- Left wall of a hollow mast on an indoor cart. The mast widens at the top into a head for a screen.
- Datum: middle of the mast's front face, at deck level; x back, z up.
- Front sheet, outer face, x/z: 0/0, 0/463, -23/554, 59/752; bends R250, R90.
- Back sheet, outer face: 48/0, 48/427, 17/551, 94/737; bends R250, R110. It comes off for service.
- Both are 1.5 mm steel. Seen from behind, their left edge is 53 mm from the middle up to z 475, slopes out to 127 mm at z 593, then runs upright; bends R190 and R90.
- A block 100 mm wide fills the foot up to z 85.
- Load: 100 N fore or aft on the head, 0.75 m up, shared with the opposite wall.
- Painted, in view. 300 a year.

The wall bends in one direction only, so it can be cut flat and rolled. It is 1.5 mm DC01, the gauge of its neighbours, which suits the welds along the front.

The laser cuts the mast's profile, with its neck and brow, into the two long edges. They lie on the inner faces of front and back sheets, so the wall is 45 mm deep in the column and the front sheet covers its edge. The back sheet closes over the other edge and stays removable.

Rolling then gives the flare, with bends of R190 and R90, and the outer face ends flush with the edges of front and back.

The push makes 75 N m at the foot, half of it for this wall. On 45 x 1.5 mm standing on edge that is 74 N/mm², without counting the front sheet.

The part in build123d (millimetres):

```python
"""Mast left side."""

from math import radians, tan
from build123d import *

SKIN = 1.5
MAST_W = 106
MAST_D = 48
NECK_Z, BACK_NECK_Z, NECK_LEAN, BROW_Z = 463, 427, 14, 554
HEAD_TILT, HEAD_L, HEAD_W, HEAD_D = 22.5, 214, 254, 38
FLARE_FROM, FLARE_TO = 475, 593
FRONT_RADII, BACK_RADII, FLARE_RADII = (250, 90), (250, 110), (190, 90)
BROW = (-(BROW_Z - NECK_Z) * tan(radians(NECK_LEAN)), BROW_Z)
HEAD = Pos(BROW[0], 0, BROW[1]) * Rot(0, HEAD_TILT, 0) * Pos(0, 0, HEAD_L)  # from the head's top edge: x goes in, z up the slope
TOP, BACK_TOP = HEAD.position, (HEAD * Pos(HEAD_D, 0, 0)).position
NAPE_RISE = (MAST_D - BACK_TOP.X + (BACK_TOP.Z - BACK_NECK_Z) * tan(radians(HEAD_TILT))) / (tan(radians(NECK_LEAN)) + tan(radians(HEAD_TILT)))
FRONT_LINE = [(0, 0), (0, NECK_Z), BROW, (TOP.X, TOP.Z)]
BACK_LINE = [(MAST_D, 0), (MAST_D, BACK_NECK_Z), (MAST_D - NAPE_RISE * tan(radians(NECK_LEAN)), BACK_NECK_Z + NAPE_RISE), (BACK_TOP.X, BACK_TOP.Z)]
FLARE_LINE = [(MAST_W / 2, 0), (MAST_W / 2, FLARE_FROM), (HEAD_W / 2, FLARE_TO), (HEAD_W / 2, TOP.Z + 1)]


def parallel(corners, radii, gap):
    """The rounded line that runs gap to the left of the one through these corners."""
    points = [Vector(p) for p in corners]
    normals = [(b - a).normalized().rotate(Axis.Z, 90) for a, b in zip(points, points[1:])]
    pairs = list(zip([normals[0], *normals], [*normals, normals[-1]]))
    moved = [p + (m + n) * (gap / (1 + m.dot(n))) for p, (m, n) in zip(points, pairs)]
    bends = [r - gap if m.cross(n).Z > 0 else r + gap for r, (m, n) in zip(radii, pairs[1:])]
    with BuildLine() as line:
        FilletPolyline(*moved, radius=bends) if bends else Line(*moved)
    return line.line, moved[0], moved[-1]


def between(first, second):
    """The face between two lines."""
    with BuildSketch() as face:
        with BuildLine():
            add([first[0], second[0]])
            Line(first[1], second[1])
            Line(first[2], second[2])
        make_face()
    return face.sketch


def band(corners, radii, near, far):
    """The section of a bent sheet whose faces lie near and far to the left of a rounded line."""
    return between(parallel(corners, radii, near), parallel(corners, radii, far))


def make_mast_right_side():
    with BuildPart() as side:
        extrude(Plane.YZ * band(FLARE_LINE, FLARE_RADII, 0, SKIN), amount=HEAD_W, both=True)
        inside = between(parallel(FRONT_LINE, FRONT_RADII, -SKIN), parallel(BACK_LINE, BACK_RADII, SKIN))
        extrude(Plane.XZ * inside, amount=HEAD_W, both=True, mode=Mode.INTERSECT)
    return side.part


with BuildPart() as side:
    mirror(make_mast_right_side(), Plane.XZ)

result = side.part
```
